- Upright wall of a robot's turret. It carries the shoulder drive and closes the drive's housing.
- Datum: shoulder axis on the sealing face; X to the rear, Y up.
- Reducer: flange 195 mm on the sealing face, body 160 mm passing through, 18 M6 screws on a 180 mm circle.
- Motor on the same face: four M5 on a 36 mm square, about 151 mm from the axis at 224.5°. It must slide 1 mm each way to set a belt.
- Housing rim: a 104 mm radius round the axis, and a box reaching X -180, Y +52 and Y -148. M6 screws at (-172, -112), (-172, 12), (-102, 44), (58, -102), (-60, -122). Two of the reducer's 18 screws, at 20° and 80°, come in through the housing and clamp it there too.
- An aluminium turntable, 20 mm thick, meets the back; its top lies at Y -133.6. Three cables, up to 7 mm, pass just above it, at X -25. A cover on the turntable, 36 mm wide, 30 mm high and bedded in sealant, closes their opening from behind.
- The arm sweeps past 19 mm behind the sealing face.
- Load: 700 N m about the axis, 1,100 peak; about 125 N m bending the wall sideways.
- IP65; 40 a year.

One flat plate can hold the drive, close the housing and meet the turntable. I laser-cut it from 6061 with 1 mm to spare, weld the turntable to its back, and only then mill the front to 15 mm thick. The weld's distortion is cut away, and the whole gasket lies on one flat face.

15 mm leaves 4 mm to the passing arm. The sideways moment stresses the wall most at the cable opening, where about 200 mm of width is left: 125,000 / (200 × 15² / 6) = 17 MPa, low even for welded 6061.

The reducer's bore is 160.04 mm, so it centres the drive. The 18 threads share the peak torque at 1,100 / 0.09 / 18 = 680 N each. The motor's holes are 7 mm for M5 screws, which gives the belt its 1 mm each way. Their heads sit in recesses 4 mm deep, clear of the arm. The cable opening is 26 × 24 mm with rounded corners.

The part in build123d (millimetres):

```python
"""Turret upright."""

import math
from collections import namedtuple
from build123d import *

HULL_TOP = 310
THIN_GASKET_T = 0.5
SQUEEZE = 0.2
THIN_GAP = THIN_GASKET_T * (1 - SQUEEZE)
FRONT_DECK_Z = HULL_TOP + THIN_GAP
BASE_X, SHOULDER_X, SHOULDER_Z = 300, 275, 478
TABLE_T = 20
UPRIGHT_T = 15
PILOT = 2
TURRET_R, TURRET_FRONT, TURRET_TOP, TURRET_FOOT, TURRET_HEEL = 104, 180, 52, 148, 45
TURRET_SCREWS = [(-172, -112), (-172, 12), (-102, 44), (58, -102), (-60, -122)]
HARNESS_HOLE = (26, 24, 8)
HARNESS_SILL = 4
Reducer = namedtuple("Reducer", "size od flange pcd n screw body depth face length bore shaft out out_pcd out_screw stub stub_pcd")
R45 = Reducer(45, 195, 16, 180, 18, 6, 160, 44, 32, 85, 52, 62, 134, 100, 8, 70, 61)
R40 = Reducer(40, 175, 14, 158, 12, 6, 140, 40, 30, 79, 46, 55, 118, 88, 6, 64, 55)
Worm = namedtuple("Worm", "half high offset can_d can holes")
LARGE_WORM = Worm(30, 54, 27, 52, 112, 36)
BELT_PITCH = 5
BELT_TEETH = 100
PULLEY_N = 52
MOTOR_PULLEY_N = 26
TENSION_HOLE, TENSION_SEAT, TENSION_SUNK = 7, 13, 4  # the motor slides 1 each way on its screws, which sets the belt
SHOULDER_BELT_ANGLE = 224.5
CLEARANCE = {3: 3.4, 4: 4.5, 5: 5.5, 6: 6.6, 8: 9, 10: 11, 12: 13}
DOWN = (Align.CENTER, Align.CENTER, Align.MAX)


def polar(r, angle, centre=(0, 0)):
    return centre[0] + r * math.cos(math.radians(angle)), centre[1] + r * math.sin(math.radians(angle))


def ring_of(pcd, n, start=0, centre=(0, 0)):
    return [polar(pcd / 2, start + 360 * k / n, centre) for k in range(n)]


def corners(length, width, centre=(0, 0)):
    return [(centre[0] + i * length / 2, centre[1] + j * width / 2) for i, j in ((-1, -1), (1, -1), (1, 1), (-1, 1))]


def solve(function, low, high):
    """Where a rising function is zero."""
    for _ in range(50):
        low, high = ((low + high) / 2, high) if function((low + high) / 2) < 0 else (low, (low + high) / 2)
    return low


def on(plane, points):
    """Places on a face, given as a plane or as its height on Z."""
    plane = plane if isinstance(plane, Plane) else Plane.XY.offset(plane)
    return Locations(*[plane.location * Pos(*p) for p in points])


def drill(plane, points, d, depth):
    with on(plane, points):
        Cylinder(d / 2, depth, align=DOWN, mode=Mode.SUBTRACT)


def countersink(plane, points, screw, depth):
    drill(plane, points, CLEARANCE[screw], depth)
    with on(plane, points):
        Cone(screw / 2, 1.12 * screw, 0.62 * screw, align=DOWN, mode=Mode.SUBTRACT)


class Loop:
    """The pitch line of a track, belt or chain, anticlockwise round wheels (x, y, radius). One tooth lies at the angle first on the first wheel."""

    def __init__(self, wheels, pitch, first=0):
        self.wheels, self.pitch, self.first = wheels, pitch, first
        pairs = list(zip(wheels, wheels[1:] + wheels[:1]))
        self.leaves = [math.atan2(b[1] - a[1], b[0] - a[0]) - math.acos((a[2] - b[2]) / math.dist(a[:2], b[:2])) for a, b in pairs]
        self.wraps = [(self.leaves[k] - self.leaves[k - 1] + 1e-9) % math.tau * w[2] for k, w in enumerate(wheels)]
        self.runs = [math.sqrt(math.dist(a[:2], b[:2]) ** 2 - (a[2] - b[2]) ** 2) for a, b in pairs]
        self.length = sum(self.wraps) + sum(self.runs)
        self.start = (math.radians(first) - self.leaves[-1]) % math.tau * wheels[0][2]

    def point(self, s, out=0):
        """s along the line from the first tooth, and out beyond the line."""
        s = (s + self.start) % self.length
        for k, (x, y, r) in enumerate(self.wheels):
            if s <= self.wraps[k] + self.runs[k] + 1e-6:
                angle = math.degrees(self.leaves[k - 1] + min(s, self.wraps[k]) / r)
                return polar(max(s - self.wraps[k], 0), angle + 90, polar(r + out, angle, (x, y)))
            s -= self.wraps[k] + self.runs[k]

    def mesh(self, k):
        """The angle at which wheel k has a tooth gap."""
        return math.degrees(self.leaves[k - 1] + (self.start - sum(self.wraps[:k]) - sum(self.runs[:k])) % self.pitch / self.wheels[k][2])

    def edge(self, *places):
        points = [Vector(self.point(*p)) for p in places]
        straight = len(points) == 2 or (points[1] - (points[0] + points[2]) / 2).length < 0.02
        return Edge.make_line(points[0], points[-1]) if straight else Edge.make_three_point_arc(*points)

    def toothed(self, land, tooth, height=None):
        """The inner face, with round teeth."""
        edges = []
        for s in (k * self.pitch for k in range(round(self.length / self.pitch))):
            edges.append(self.edge((s - tooth, -land), (s, -land - (height or tooth)), (s + tooth, -land)))
            edges.append(self.edge((s + tooth, -land), (s + self.pitch / 2, -land), (s + self.pitch - tooth, -land)))
        return Wire(edges)


def pitch_radius(teeth, pitch):
    return teeth * pitch / math.tau


def centres(first, second, teeth, pitch):
    """The distance between two wheels that a loop of so many pitches fits."""
    return solve(lambda c: Loop([(0, 0, first), (c, 0, second)], pitch).length - teeth * pitch, first + second, 1000)


PULLEY_R, MOTOR_PULLEY_R = pitch_radius(PULLEY_N, BELT_PITCH), pitch_radius(MOTOR_PULLEY_N, BELT_PITCH)
BELT_CENTRES = centres(PULLEY_R, MOTOR_PULLEY_R, BELT_TEETH, BELT_PITCH)


def output_rise(unit):
    return unit.face - unit.flange


def motor_holes(worm, belt_angle, centre=(0, 0)):
    return corners(worm.holes, worm.holes, polar(BELT_CENTRES, belt_angle, centre))


def flange_holes(unit, ties=(), centre=(0, 0)):
    """Those by which a reducer is screwed to its lid."""
    return [p for k, p in enumerate(ring_of(unit.pcd, unit.n, 0, centre)) if 360 * k // unit.n not in ties]


def tie_holes(unit, ties, centre=(0, 0)):
    return [polar(unit.pcd / 2, angle, centre) for angle in ties]


def drive_seat(top, unit, worm, belt_angle, centre, ties=()):
    """What a lid needs for its joint: the reducer's bore and flange threads, and the motor's screws."""
    drill(top, [centre], unit.body + 0.04, top)
    drill(top, flange_holes(unit, ties, centre), unit.screw, top)
    if ties:
        countersink(top, tie_holes(unit, ties, centre), unit.screw, top)
    drill(top, motor_holes(worm, belt_angle, centre), TENSION_HOLE, top)
    drill(top, motor_holes(worm, belt_angle, centre), TENSION_SEAT, TENSION_SUNK)


TABLE_Z = FRONT_DECK_Z + output_rise(R40) - PILOT
UPRIGHT_FOOT = SHOULDER_Z - TABLE_Z - TABLE_T


def turret_outline(inset=0.0):
    """The shoulder's barrel with the motor's box in front of it; +X points to the rear."""
    slant = math.degrees(math.atan2(-TURRET_FOOT, TURRET_HEEL) + math.acos(TURRET_R / math.hypot(TURRET_HEEL, TURRET_FOOT)))
    r, top, front, foot = TURRET_R - inset, TURRET_TOP - inset, inset - TURRET_FRONT, inset - TURRET_FOOT
    touch = polar(r, slant)
    heel = (touch[0] + (touch[1] - foot) * math.tan(math.radians(slant)), foot)
    neck = (-math.sqrt(r * r - top * top), top)
    with BuildSketch() as sketch:
        with BuildLine():
            ThreePointArc(touch, (0, r), neck)
            Polyline(neck, (front, top), (front, foot), heel, touch)
        make_face()
        for corner, radius in ((neck, 12 + inset), ((front, top), 32 - inset), ((front, foot), 26 - inset), (heel, 26 - inset)):
            fillet(sketch.vertices().sort_by_distance((*corner, 0))[0], radius)
    return sketch.face()


def upright_outline():
    with BuildSketch() as sketch:
        add(turret_outline())
        with Locations((SHOULDER_X - BASE_X, HARNESS_SILL + HARNESS_HOLE[1] / 2 - UPRIGHT_FOOT)):
            RectangleRounded(*HARNESS_HOLE, mode=Mode.SUBTRACT)
    return sketch.face()


with BuildPart() as plate:  # the turntable is welded to its back, so that the housing seals on one milled face
    extrude(upright_outline(), UPRIGHT_T, dir=(0, 0, 1))
    drive_seat(UPRIGHT_T, R45, LARGE_WORM, SHOULDER_BELT_ANGLE, (0, 0))
    countersink(UPRIGHT_T, TURRET_SCREWS, 6, UPRIGHT_T)

result = plate.part
```
